Large wheel of the first reduction stage in a wheel drive for a delivery robot. It takes the motor's torque and passes it to a layshaft.

- Mating pinion: 17 teeth, module 1, 20 degree spur, hardened, 15 mm wide; centre distance 56.5 mm.
- Wanted ratio: 5.65:1.
- Layshaft seat: 14 mm, m5, with a 5 x 5 x 10 parallel key.
- Along the shaft there are 14 mm between a shoulder and the next bearing's inner ring; a 1 mm shim goes in too.
- The housing leaves a radius of 52 mm round the shaft. A hub of 36 mm diameter turns 69.75 mm away.
- Torque 5 N m for hours, 14.5 N m at peak, at about 550 rpm in grease.
- Yearly need: 100.

The pinion and the centre distance leave only one tooth count: 2 x 56.5 - 17 = 96. At 98 mm over the tips it clears the housing by 3 mm and the neighbouring hub by 2.75.

At peak the teeth carry 14.5 / 0.048 = 302 N over 13 mm of width, roughly 50 MPa in bending. Wear matters more than strength, against a hardened pinion that turns almost six times as fast. So I take 16MnCr5, turned, hobbed, broached, case-hardened, then ground in the bore.

The wheel fills the 13 mm that the shim leaves, as a plain disc without hub or web. It weighs about 0.7 kg; lightening it would add a set-up.

The key is the tightest spot: 14.5 N m at 7 mm radius is 2.1 kN on 5 mm of straight flank, about 200 MPa. The light press on the seat helps. Half-millimetre chamfers lead the bore onto the shaft.

CAD program (build123d, mm):

```python
"""First wheel. Its face at z = -34 lies against the layshaft's shoulder, the one at z = -47 against the shim."""

import math
from build123d import *

CUT = Mode.SUBTRACT
STEER_PLATE_Z = 165
STEER_KEY_Z = 274
STEER_END_D = 18
FIRST_TEETH = 96
FIRST_MODULE = 1
BACKLASH = 0.08
FIRST_Z = (-47, -34)
AXLE_D = 20
AXLE_END_D = 17
KEYS = {"Gear key": (6, 25, AXLE_D, -30), "Hub key": (5, 32, AXLE_END_D, 38), "Layshaft key": (5, 10, 14, -40.5), "Steering key": (6, 36, STEER_END_D, STEER_KEY_Z - STEER_PLATE_Z)}  # DIN 6885: width, length, shaft, middle


def sin(angle):
    return math.sin(math.radians(angle))


def cos(angle):
    return math.cos(math.radians(angle))


def block(x0, x1, y0, y1, z0, z1, mode=Mode.ADD):
    with Locations(((x0 + x1) / 2, (y0 + y1) / 2, (z0 + z1) / 2)):
        Box(abs(x1 - x0), abs(y1 - y0), abs(z1 - z0), mode=mode)


def prism(sketch, z0, z1, mode=Mode.ADD, plane=Plane.XY):
    extrude(plane.offset(z0) * sketch, z1 - z0, dir=plane.z_dir, mode=mode)


def outline(points):
    """A polygon; a third number rounds that corner."""
    with BuildSketch() as s:
        with BuildLine():
            Polyline(*[p[:2] for p in points], close=True)
        make_face()
        for p in points:
            if len(p) > 2:
                fillet(s.vertices().sort_by_distance((*p[:2], 0))[0], p[2])
    return s.sketch


def turned(profile, mode=Mode.ADD):
    """Revolves (r, z) points about z."""
    revolve(Plane.XZ * outline(profile), Axis.Z, mode=mode)


def keyway_top(name):
    return KEYS[name][2] / 2 + KEYS[name][0] / 2 - 0.2


def keyway(name, z0, z1):
    block(0, keyway_top(name), -KEYS[name][0] / 2, KEYS[name][0] / 2, z0, z1, CUT)


def gear(module, teeth):
    """Involute spur teeth of 20 degrees, one of them on +x."""
    pitch = module * teeth / 2
    base, root, tip = pitch * cos(20), pitch - 1.25 * module, pitch + module
    involute = lambda r: math.degrees(math.tan(math.acos(base / r)) - math.acos(base / r))
    half = lambda r: 90 / teeth - math.degrees(BACKLASH / 2 / pitch) + involute(pitch) - involute(max(r, base))
    on = lambda r, angle: (r * cos(angle), r * sin(angle))
    with BuildSketch() as s:
        with BuildLine():
            edges = []
            for k in range(teeth):
                a, step = 360 * k / teeth, 360 / teeth
                for way in (-1, 1):
                    edges.append(Edge.make_three_point_arc(*[on(r, a + way * half(r)) for r in (max(base, root), pitch, tip)]))
                    if root < base:
                        edges.append(Edge.make_line(on(root, a + way * half(base)), on(base, a + way * half(base))))
                edges.append(Edge.make_three_point_arc(on(tip, a - half(tip)), on(tip, a), on(tip, a + half(tip))))
                edges.append(Edge.make_three_point_arc(on(root, a + half(root)), on(root, a + step / 2), on(root, a + step - half(root))))
            add(edges)
        make_face()
    return s.sketch


module = FIRST_MODULE
teeth = FIRST_TEETH
span = FIRST_Z
key = "Layshaft key"
hub_end = None

with BuildPart() as p:
    prism(gear(module, teeth), *span)
    bore, z0, z1 = KEYS[key][2] / 2, hub_end or span[0], span[1]
    if hub_end:
        turned([(0, z0), (17.5, z0), (18, z0 + 0.5), (18, span[0] - 1), (19, span[0]), (0, span[0])])
    turned([(0, z0), (bore + 0.5, z0), (bore, z0 + 0.5), (bore, z1 - 0.5), (bore + 0.5, z1), (0, z1)], CUT)
    keyway(key, z0, z1)

result = p.part
```
